This is the cup of a small greased gearbox that sits on a motor's front face (z = 0, origin on the motor's axis) and is closed by a cover at z = 15.5 mm, held by two M2 × 8 screws at (0, ±9) that reach 4.7 mm into the cup. The cover's spigot, 22.2 mm in diameter, enters the mouth by 1 mm and leaves a gap 6 mm wide at each screw. The motor offers a boss of 5.95 mm diameter, 1.2 high, and two M2 threads 16 mm apart on a line at −60° to x; a 1.985 mm shaft turns at (5.28, 2.85) and a fixed 2 mm pin ends at (5.28, −2.85), both starting at z = 0.5, with an 8.2 mm gear on the turning shaft from z = 2.6 and a 2.8 mm spacer on the pin from z = 1.9. Gears sweep up to 10.1 mm from the motor's axis, the outside must stay within 26 mm diameter, a stalled motor loads the turning shaft's end with about 10 N, and 6,000 are needed a year.

At 6,000 a year, a cup with columns and bosses is worth a die. Zinc casts thin walls and takes reamed bearing bores and M2 threads directly.

The outside is 25 mm at the mouth and the wall 1.3 mm. The inside tapers by 1.5° so the core pulls out, and still leaves about 0.8 mm round the gears. Two 4 mm columns grow out of the wall for the cover's screws.

The floor is 1.5 mm, too thin to hold the shafts, so each gets a boss. The turning shaft's boss rises to 2.5 mm and also stops its gear. The pin's boss stops at 1.8 mm, because the first gear's teeth pass over it.

The holes that must agree with each other are cut after casting: a 6 mm pilot for the motor's boss, 2.00 mm for the journal and 2.03 mm for the pin. Spot faces of 4.2 mm give the motor screws flat seats where the columns' fillets would tilt them.

CAD program (CadQuery, mm):

```python
"""Gearbox housing."""

import cadquery as cq
from math import asin, atan2, cos, degrees, hypot, radians, sin, sqrt, tan

LEAD_IN = 0.3
M2, M2_PITCH, M2_CLEAR = 2, 0.4, 2.2
BOX_D, BOX_L, PLATE_T = 25, 19, 3.5
HOUSING_L = BOX_L - PLATE_T
BOX_WALL, BOX_FLOOR, BOX_FILLET = 1.3, 1.5, 0.5
DRAFT_OUT, DRAFT_IN = 0.8, 1.5
PLATE_SCREW_PITCH, COLUMN_D, COLUMN_THREAD = 18, 4, 5.5
MOTOR_SCREW_PITCH, MOTOR_SCREW_ANGLE = 16, -60  # their heads lie clear of the first wheel
SPOT_FACE_D, SPOT_FACE_Z = 4.2, BOX_FLOOR - 0.1  # flat seats for those heads, cut through the columns' fillets
PIN_BORE = 2.03  # in plate, housing and spacers
JOURNAL_BORE = 2
PIN_BOSS_D, BOSS_A_TOP, BOSS_B_TOP = 4, 2.5, 1.8  # the first wheel rides on boss A, and its teeth pass over the lower boss B
MODULE = 0.3
MOTOR_TEETH = 14
WHEEL_TEETH = 26
PINION_TEETH = 12
PIN_RADIUS = MODULE * (MOTOR_TEETH + WHEEL_TEETH) / 2
PIN_ANGLE = degrees(asin(MODULE * (PINION_TEETH + WHEEL_TEETH) / 4 / PIN_RADIUS))
MOTOR_PILOT_D = 6


def polar(radius, angle):
    return radius * cos(radians(angle)), radius * sin(radians(angle))


def pair(pitch, angle=0):
    return [polar(pitch / 2, angle), polar(pitch / 2, angle + 180)]


def slope(angle):
    return tan(radians(angle))


PIN_A, PIN_B = polar(PIN_RADIUS, PIN_ANGLE), polar(PIN_RADIUS, -PIN_ANGLE)
PIN_BOSSES = [(PIN_A, BOSS_A_TOP, JOURNAL_BORE), (PIN_B, BOSS_B_TOP, PIN_BORE)]  # place, top and bore
PLATE_SCREWS = pair(PLATE_SCREW_PITCH, 90)
MOTOR_SCREWS = pair(MOTOR_SCREW_PITCH, MOTOR_SCREW_ANGLE)


def chamfered_bore(diameter, length, lead_in):
    """What a through hole with a lead-in at both ends takes away, from z = 0 up."""
    r = diameter / 2
    return (
        cq.Workplane("XZ")
        .polyline([(0, 0), (r + lead_in, 0), (r, lead_in), (r, length - lead_in), (r + lead_in, length), (0, length)])
        .close()
        .revolve(360, (0, 0, 0), (0, 1, 0))
    )


def room_outline(z, inset):
    """The room's rounded outline at height z, drawn in by the draft's inset."""
    inside = BOX_D / 2 - BOX_WALL
    wall, column, corner = inside - inset, COLUMN_D / 2 + inset, 2 * BOX_FILLET - inset
    end = PLATE_SCREW_PITCH / 2
    # centre of the corner's rounding, the same at every height
    cx = COLUMN_D / 2 + 2 * BOX_FILLET
    cy = sqrt((inside - 2 * BOX_FILLET) ** 2 - cx**2)
    angle = degrees(atan2(cy, cx))
    tx, ty = polar(wall, angle)
    dx, dy = polar(corner, (angle + 180) / 2)
    mx, my = cx + dx, cy + dy
    return (
        cq.Workplane("XY", origin=(0, 0, z))
        .moveTo(-column, end)
        .threePointArc((0, end - column), (column, end))  # columns for the plate's screws
        .lineTo(column, cy)
        .threePointArc((mx, my), (tx, ty))
        .threePointArc((wall, 0), (tx, -ty))
        .threePointArc((mx, -my), (column, -cy))
        .lineTo(column, -end)
        .threePointArc((0, column - end), (-column, -end))
        .lineTo(-column, -cy)
        .threePointArc((-mx, -my), (-tx, -ty))
        .threePointArc((-wall, 0), (-tx, ty))
        .threePointArc((-mx, my), (-column, cy))
        .close()
        .val()
    )


def housing_casting():
    """The cup as it leaves the die, before its holes."""
    outside = BOX_D / 2
    depth = HOUSING_L - BOX_FLOOR
    outlines = [room_outline(BOX_FLOOR, depth * slope(DRAFT_IN)), room_outline(HOUSING_L, 0)]
    room = cq.Workplane(obj=cq.Solid.makeLoft(outlines, True)).faces("<Z").edges().fillet(BOX_FILLET)
    cup = cq.Workplane(obj=cq.Solid.makeCone(outside - HOUSING_L * slope(DRAFT_OUT), outside, HOUSING_L)).cut(room)
    for at, top, _ in PIN_BOSSES:
        height = top - BOX_FLOOR
        foot = PIN_BOSS_D / 2 + height * slope(2 * DRAFT_IN)
        cup = cup.union(cq.Workplane(obj=cq.Solid.makeCone(foot, PIN_BOSS_D / 2, height, cq.Vector(*at, BOX_FLOOR))))
    return cup


housing = (
    housing_casting()
    .cut(chamfered_bore(MOTOR_PILOT_D, BOX_FLOOR, LEAD_IN))
    .copyWorkplane(cq.Workplane("XY", origin=(0, 0, HOUSING_L)))
    .pushPoints(MOTOR_SCREWS)
    .cboreHole(M2_CLEAR, SPOT_FACE_D, HOUSING_L - SPOT_FACE_Z)
)
for at, top, bore in PIN_BOSSES:
    housing = (
        housing.copyWorkplane(cq.Workplane("XY", origin=(0, 0, top)))
        .pushPoints([at])
        .cskHole(bore, bore + 2 * LEAD_IN, 90)
    )
housing = (
    housing.copyWorkplane(cq.Workplane("XY", origin=(0, 0, HOUSING_L)))
    .pushPoints(PLATE_SCREWS)
    .cboreHole(M2 - M2_PITCH, M2, COLUMN_THREAD, COLUMN_THREAD + 3 * M2_PITCH)
)

result = housing
```
